A loose key tightens the chuck of a tool grinder's workhead. If it were left in place it would swing round with the spindle, so it must push itself out when let go.

- Socket: 8 mm square and 9 mm deep, in the end of a 20 mm pinion that lies 2.5 mm below the chuck's 100 mm rim.
- Ejector spring, carried on the key: 13 mm outside, 0.8 mm wire, 25 mm free length. It presses on the pinion's end around the socket and must stay on the key.
- Cross bar, pressed in: 7.025 mm in diameter, 112 mm long, square to the key. Fingers need at least 30 mm between bar and rim.
- Torque: up to 20 N m.
- Used with oily hands, among abrasive dust.
- Quantity: 500 a year.

The square is the weak point. At 7.85 mm across flats, 20 N m twists it with 20,000 / (0.208 × 7.85³) = 199 MPa, so the key is 42CrMo4, bought quenched and tempered. It is turned, and four flats are milled on the tip. They run 10.5 mm, so the tip reaches the bottom of the 9 mm socket before the round neck meets the pinion.

The neck is 11 mm in diameter, and the spring, 11.4 mm inside, slides freely on it. At its root a collar of 11.5 mm grips the last coil. The 14 mm head behind gives the spring a shoulder, 22.5 mm from the tip. The spring therefore stands 2.5 mm past the tip and pushes until the square has left the socket.

The 7 mm cross hole lies 49 mm from the tip. With the key seated, that leaves 49 − 9 − 2.5 − 3.5 = 34 mm between bar and rim for the fingers. The hole is 0.025 mm smaller than the bar, which holds it by the press fit.

CAD program (build123d, mm):

```python
"""Chuck key."""

from math import cos, radians, sin
from build123d import *

SOCKET = 8
KEY_AF = SOCKET - 0.15
KEY_D, KEY_L, KEY_NECK, KEY_TIP, KEY_BAR, KEY_BAR_Z = 14, 60, (11, 22.5), 10.5, (7, 112), 49
KEY_COLLAR = (11.5, 2)
UP = (Align.CENTER, Align.CENTER, Align.MIN)


def polar(r, angle, *z):
    return (r * cos(radians(angle)), r * sin(radians(angle)), *z)


def rod(d, z0, z1, mode=Mode.ADD):
    with Locations((0, 0, min(z0, z1))):
        Cylinder(d / 2, abs(z1 - z0), align=UP, mode=mode)


def bore(d, z0, z1):
    rod(d, z0, z1, Mode.SUBTRACT)


def spun(*corners, mode=Mode.ADD):
    """Revolves an outline of (diameter, z) corners about z."""
    with BuildSketch(Plane.XZ) as outline:
        Polygon(*[(d / 2, z) for d, z in corners], align=None)
    return revolve(outline.sketch, Axis.Z, mode=mode)


def rims(*circles):
    """The current part's edges that lie on these (diameter, z) circles about z."""
    return [e for e in edges().filter_by(GeomType.CIRCLE) for d, z in circles
            if abs(e.radius - d / 2) < 1e-4 and (e.arc_center - Vector(0, 0, z)).length < 1e-4]


def facing(point, way):
    return Location(Plane(point, z_dir=way))


def radial(r, angle, z):
    return facing(polar(r, angle, z), polar(1, angle, 0))


with BuildPart() as key:
    rod(KEY_NECK[0], 0, KEY_NECK[1])
    collar = KEY_NECK[1] - KEY_COLLAR[1]
    spun((0, collar - 2), (KEY_NECK[0], collar - 2), (KEY_COLLAR[0], collar), (KEY_COLLAR[0], KEY_NECK[1]), (0, KEY_NECK[1]))
    rod(KEY_D, KEY_NECK[1], KEY_L)
    chamfer(rims((KEY_D, KEY_L), (KEY_NECK[0], 0)), 0.6)
    with PolarLocations(KEY_AF / 2 + 2, 4):
        Box(4, KEY_D, KEY_TIP, align=UP, mode=Mode.SUBTRACT)
    with Locations(radial(0, 90, KEY_BAR_Z)):
        bore(KEY_BAR[0], -KEY_D, KEY_D)

result = key.part
```
